Each forearm of a humanoid robot has a drive lying across it, to be covered in front and behind by two identical shells.

The forearm's axis is z, pointing up to the elbow; x runs along the drive, and the shell covers the -y side.
- Fixing: two M3 threads at x = ±17, z = -1, in a face at y = -17.
- Drive: axis at z = -32.5, 53 mm across its mounting ring.
- A crank and link beside it reach x = -43 and swing within y = ±26.5. Plugs stand on the other side. Both must stay reachable.
- Above: a bearing 52 mm across from z = 3, then from z = 27.5 a cup 58 mm across. The forearm turns under both.
- Below: the hand sweeps a 48 mm radius about the x direction at z = -108.
- Light knocks only; 400 a year.

A curved half shell with deep screw wells suits powder printing in PA12, which needs no draft and no tool. The wall is 2 mm. One shape serves front and back when turned half round.

The shell runs from z = -68, which just clears the sweep of the hand, to z = 26.5, 1 mm under the cup. It is up to 84 mm wide over the drive and draws in to 64 mm at the top. Below z = -6 everything nearer the middle than y = -27 is cut away, but for a round corner. That opens the sides for the crank and link, which reach 1 mm further out than the shell, and for the plugs.

Two posts come in to the fixing face, each with a 3 mm floor under the screw head. A 53.5 mm round relief trims them clear of the turning bearing. The front also has two slots and two small holes.

The top rim stays below the cup because there is no room round it. A rim at z = 30 overlaps the cup by 2.5 mm, and in front its inside is about 29 mm from the axis, the cup's own radius. That leaves no gap, so a printed shell rubs on the cup as the forearm turns. A first fit must show that the shell turns free with its 1 mm.

The model, in CadQuery:

```python
"""Forearm shell. Front and back are the same piece; the sides are open for the crank and the plugs."""

import math
import cadquery as cq

SCREW = 3
CLEARANCE = 3.4
COUNTERBORE = 6
CAP_Z = 3  # front of the bearing cap
TWIST_FLANGE = 52
WALL = 2
POST_FLOOR = 3
FOREARM_ROWS = [(-68, 40, 32, 4), (-40, 42, 33, 4), (2, 42, 32, 4), (26.5, 32, 31, 2.1)]  # z, half width, depth, n; the top ends 1 under the elbow's cup
FOREARM_SCREWS = [(-17, -1), (17, -1)]  # x, z


def skin_section(z, half, depth, n, mid):
    """The outline across Z at z, from y = mid down to -depth. n: 2 an ellipse, 4 nearly square."""
    high = -depth - mid
    fine = []
    for k in range(401):
        t = k * math.pi / 400
        rise = math.sin(t) ** (2 / n) if 0 < k < 400 else 0
        x = half * math.copysign(abs(math.cos(t)) ** (2 / n), math.cos(t))
        fine.append(cq.Vector(x, mid + high * rise, z))
    run = [0]
    for a, b in zip(fine, fine[1:]):
        run.append(run[-1] + (b - a).Length)
    step = run[-1] / 12
    points = [fine[0]]
    for k in range(1, 12):
        s = step * k
        i = max(j for j, r in enumerate(run) if r <= s)
        points.append(fine[i] + (fine[i + 1] - fine[i]) * ((s - run[i]) / (run[i + 1] - run[i])))
    points.append(fine[-1])
    curve = cq.Edge.makeSpline(
        points,
        tangents=[cq.Vector(0, -step, 0), cq.Vector(0, step, 0)],
        parameters=list(range(13)),
        scale=False,
    )
    return cq.Wire.assembleEdges([curve, cq.Edge.makeLine(fine[-1], fine[0])])


def even(rows, count=20):
    """Rows at even steps, on curves that pass through the given ones and never overshoot them: a loft through uneven sections bulges."""
    pairs = list(zip(rows, rows[1:]))
    steps = [math.hypot(b[0] - a[0], max(abs(b[1] - a[1]), abs(b[2] - a[2]))) for a, b in pairs]
    rates = [[(v - u) / h for u, v in zip(a, b)] for (a, b), h in zip(pairs, steps)]
    slopes = [rates[0]]
    for a, b in zip(rates, rates[1:]):
        slopes.append([2 * p * q / (p + q) if p * q > 0 else 0 for p, q in zip(a, b)])
    slopes.append(rates[-1])
    out = []
    for i in range(count):
        s, k = i * sum(steps) / (count - 1), 0
        while k < len(steps) - 1 and s > steps[k]:
            s, k = s - steps[k], k + 1
        t, h = s / steps[k], steps[k]
        out.append([
            (1 + 2 * t) * (1 - t) ** 2 * a
            + t * (1 - t) ** 2 * h * p
            + t * t * (3 - 2 * t) * b
            + t * t * (t - 1) * h * q
            for a, b, p, q in zip(rows[k], rows[k + 1], slopes[k], slopes[k + 1])
        ])
    return out


def inset(rows, wall, past=1):
    """The rows of the room inside, which runs past both open ends."""
    out = []
    for k, (z, half, depth, n) in enumerate(rows):
        a, b = rows[max(k - 1, 0)], rows[min(k + 1, len(rows) - 1)]
        across, down = ((b[i] - a[i]) / (b[0] - a[0]) for i in (1, 2))
        z += {0: -past, len(rows) - 1: past}.get(k, 0)
        out.append((z, half - wall * math.hypot(1, across), depth - wall * math.hypot(1, down), n))
    return out


def skin(rows, mid=0):
    """A smooth half solid along Z through the rows, below y = mid."""
    wires = [skin_section(*row, mid) for row in even(rows)]
    return cq.Workplane(obj=cq.Solid.makeLoft(wires))


def drill(places, d, y, depth):
    """Cylinders at (x, z) places, from y towards -Y."""
    return cq.Workplane("XZ", origin=(0, y, 0)).pushPoints(places).circle(d / 2).extrude(depth)


# a shell between two lofts, with a sunk screw post at each place
posts = drill(FOREARM_SCREWS, 2 * (SCREW + 2.2), -17, 150)
room = skin(inset(FOREARM_ROWS, WALL), mid=1).cut(posts)
shell = (
    skin(FOREARM_ROWS)
    .cut(room)
    .cut(drill(FOREARM_SCREWS, CLEARANCE, -17, POST_FLOOR))
    .cut(drill(FOREARM_SCREWS, COUNTERBORE + 0.6, -17 - POST_FLOOR, 150))
)

# the open sides
sides = cq.Workplane("XY", origin=(0, 0, -53)).box(100, 54, 94).edges("|X").fillet(14)
shell = shell.cut(sides)

# the posts clear the twist bearing
bearing = cq.Workplane("XY", origin=(0, 0, CAP_Z - 0.5)).circle((TWIST_FLANGE + 1.5) / 2).extrude(5)
shell = shell.cut(bearing)

slots = (
    cq.Workplane("XZ", origin=(0, -20, 0))
    .pushPoints([(-22, -26), (22, -26)])
    .slot2D(21, 5, 90)
    .extrude(20)
)
shell = shell.cut(slots).cut(drill([(-22, -60), (22, -60)], 4, -20, 20))

result = shell
```
